Each gripper has eight of these sliding jaws, 1,200 a year, and each carries a finger 8 mm outward when a cone of 26.6° a side rises beneath it. It runs greased in a hard-anodised T-slot, open from radius 21.5 to 52.5 mm: neck 8 mm wide to 11 mm below the head's face, foot 14 mm wide to 21.5 mm below; at rest the cone's radius is 17 mm at the slot's floor, and star arms 4 mm wide lie 22.5° to either side. The finger sits 0.5 mm above the face on M4 screws at radii of 21, 31 or 41 mm, with 6 mm centring sleeves sunk 2.5 mm, and is pulled inward by up to 230 N at 64 mm above the face. A spring 6.4 mm across, 20.5 mm long at rest, pushes the jaw inward from a cap at radius 39.5 mm on a fixed 3 mm pin at 42.5 mm, which stands up from the floor to 13.5 mm below the face.

The pull sits far above the guide and tips the jaw, so fit and hardness matter most. I mill it from 16MnCr5, case-harden foot and slope, and grind them. The foot is cut 0.04 mm under the slot, of which the slot's coat takes 0.025 mm. The threads stay soft.

The inner end is a slope matching the cone, starting at radius 17 mm and running up past the foot into the neck. Seen from the front it is a wedge, 3.6 mm wide at the neck's nose, which fits between the star's arms.

The spring lies in a 7 mm bore from the outer end, so it takes no room of its own. A 4.2 mm slot below lets the pin in and still clears it by 0.8 mm at full stroke. The outer end leads under load, so its edges are chamfered 0.4 mm to spare the slot's coat.

The model, in CadQuery:

```python
"""Jaw."""

import math
import cadquery as cq

JAWS = 8
JAW_PITCH = 360 / JAWS
STROKE = 8
STROKE_MIN = 4
PISTON_STROKE = 16  # a cone of 1 : 1 on the diameter
TAPER = STROKE / PISTON_STROKE
STOP_TRAVEL = (STROKE - STROKE_MIN) / TAPER
HARD_COAT = 0.025  # sizes are as cut; half of the hard anodising grows outward, so it closes a bore or slot by this much
EDGE = 0.3
TAP_DRILL = {4: 3.3, 5: 4.2, 8: 6.8}
HOUSING_L = 67
STEP_Z = 34.5
RING_L = 23
STOP_FLANGE_T = 5
STOP_DOME_L = 4
HEAD_L = 26.5
SPIGOT_L = RING_L - STOP_FLANGE_T - STOP_TRAVEL
NECK_W, NECK_DEPTH, FOOT_W, FOOT_DEPTH = 8, 11, 14, 21.5
NECK_ROOT = 0.5  # radius at the root of a jaw's neck, and the chamfer on the slot's lips that clears it
PIN_D = 3
PIN_R = 42.5
RING_Z = HOUSING_L
HEAD_Z = RING_Z + RING_L
FACE_Z = HEAD_Z + HEAD_L
SPIGOT_Z = HEAD_Z - SPIGOT_L
PISTON_L = 12.5
PARTITION_FLANGE = 3.5
SPREAD_BOSS_L = 3
CLIP_Z = STEP_Z + PARTITION_FLANGE
SPREAD_FRONT_Z = CLIP_Z + SPREAD_BOSS_L + PISTON_L
STOP_Z = SPREAD_FRONT_Z + PISTON_STROKE  # at full stroke
STOP_L = SPIGOT_Z + STOP_DOME_L - STOP_Z
CONE_GAP = 0.5
CONE_D = 42
CONE_RIM = 2.5
CONE_Z = STOP_Z + STOP_L + CONE_GAP
JAW_END, JAW_TOP, JAW_CHAMFER, NECK_PLAY = 45, 0.5, 0.4, 0.12
JAW_PLAY = 0.015 + HARD_COAT  # the feet are ground as a set to their slots, and keep 0.015 in the coated head
JAW_TIP, JAW_TIP_W = 10.5, 3.6
FOOT_TIP_W = 7.8  # without the cone the feet meet 1 further in, where its top still enters them
JAW_HOLES, FINGER_M, JAW_THREAD = (21, 31, 41), 4, 11.5
SLEEVE_D = 6
SLEEVE_SEAT = 2.5
JAW_BORE, JAW_BORE_AT, PIN_SLOT_W = 7, -15.5, 4.2
JAW_BORE_END, JAW_BORE_ROOT = 19, 0.5
JAW_BOTTOM, JAW_SHOULDER = -FOOT_DEPTH + JAW_PLAY / 2, -NECK_DEPTH - JAW_PLAY / 2
JAW_SLOPE_R = CONE_D / 2 - TAPER * (FACE_Z + JAW_BOTTOM - CONE_Z - CONE_RIM)
JAW_OVERRUN = 0.8  # at full stroke the slot stays so far off the pin
PIN_SLOT_END = PIN_R - PIN_D / 2 - STROKE - JAW_OVERRUN


def polar(r, angle):
    return r * math.cos(math.radians(angle)), r * math.sin(math.radians(angle))


def mirrored(flank):
    return [(r, -t) for r, t in flank] + list(flank[::-1])


def tee(neck, foot, top, shoulder, bottom):
    """The section of a T-slot or a jaw, counterclockwise."""
    half = [(foot / 2, bottom), (foot / 2, shoulder), (neck / 2, shoulder), (neck / 2, top)]
    return half + [(-t, z) for t, z in half[::-1]]


def jaw_plan(tip, width):
    """A jaw's foot seen along the axis; its nose is a wedge that fits between two other feet."""
    corner = JAW_TIP + (width - tip) / 2 / math.tan(math.radians(JAW_PITCH / 2))
    return mirrored([(JAW_TIP, tip / 2), (corner, width / 2), (JAW_END, width / 2)])


jaw = (
    cq.Workplane("YZ")
    .polyline(tee(NECK_W - NECK_PLAY, FOOT_W - JAW_PLAY, JAW_TOP, JAW_SHOULDER, JAW_BOTTOM))
    .close()
    .extrude(JAW_END)
    .edges("|X")
    .edges(cq.selectors.BoxSelector((0, -NECK_W / 2, JAW_SHOULDER - 1), (JAW_END, NECK_W / 2, JAW_SHOULDER + 1)))
    .fillet(NECK_ROOT)
)
# The outer end leads under load, so no sharp edge may meet the slot's coat
jaw = jaw.faces(">X").edges().chamfer(JAW_CHAMFER)
jaw = jaw.intersect(
    cq.Workplane("XY").polyline(jaw_plan(FOOT_TIP_W, FOOT_W)).close().extrude(FOOT_DEPTH, both=True)
)

# The neck's nose is narrower than the foot's
for side in (1, -1):
    flank = cq.Plane(
        origin=(JAW_TIP, side * JAW_TIP_W / 2, JAW_SHOULDER),
        xDir=(*polar(1, side * (JAW_PITCH / 2 + 90)), 0),
        normal=(*polar(side, side * JAW_PITCH / 2), 0),
    )
    jaw = jaw.cut(
        cq.Workplane(flank)
        .box(FOOT_W, FOOT_DEPTH, 2 * FOOT_W, centered=(False, False, True))
        .edges(cq.selectors.ParallelDirSelector(flank.zDir))
        .fillet(NECK_ROOT)
    )

# The slope that rides on the cone
jaw = jaw.cut(
    cq.Workplane("XZ")
    .polyline([(0, JAW_BOTTOM), (JAW_SLOPE_R, JAW_BOTTOM), (0, JAW_BOTTOM + JAW_SLOPE_R / TAPER)])
    .close()
    .extrude(FOOT_W, both=True)
)

# Spring bore, and the slot that lets the pin into it
jaw = jaw.cut(
    cq.Workplane("YZ", origin=(JAW_BORE_END, 0, JAW_BORE_AT))
    .circle(JAW_BORE / 2)
    .extrude(JAW_END - JAW_BORE_END)
    .faces("<X")
    .edges()
    .fillet(JAW_BORE_ROOT)
)
jaw = jaw.faces(">X").edges("%CIRCLE").edges(cq.selectors.RadiusNthSelector(-1)).chamfer(EDGE)
jaw = jaw.cut(
    cq.Workplane("XY", origin=(JAW_END, 0, JAW_BOTTOM))
    .slot2D(2 * (JAW_END - PIN_SLOT_END), PIN_SLOT_W)
    .extrude(JAW_BORE_AT - JAW_BOTTOM)
)

# Threads for the finger, under 6 H7 seats for centring sleeves
for d, depth in ((SLEEVE_D, SLEEVE_SEAT), (FINGER_M, JAW_THREAD), (TAP_DRILL[FINGER_M], JAW_TOP - JAW_BORE_AT)):
    jaw = jaw.cut(
        cq.Workplane("XY", origin=(0, 0, JAW_TOP))
        .pushPoints([(r, 0) for r in JAW_HOLES])
        .circle(d / 2)
        .extrude(-depth)
    )
jaw = jaw.faces(">Z").edges("%CIRCLE").chamfer(EDGE)

result = jaw
```
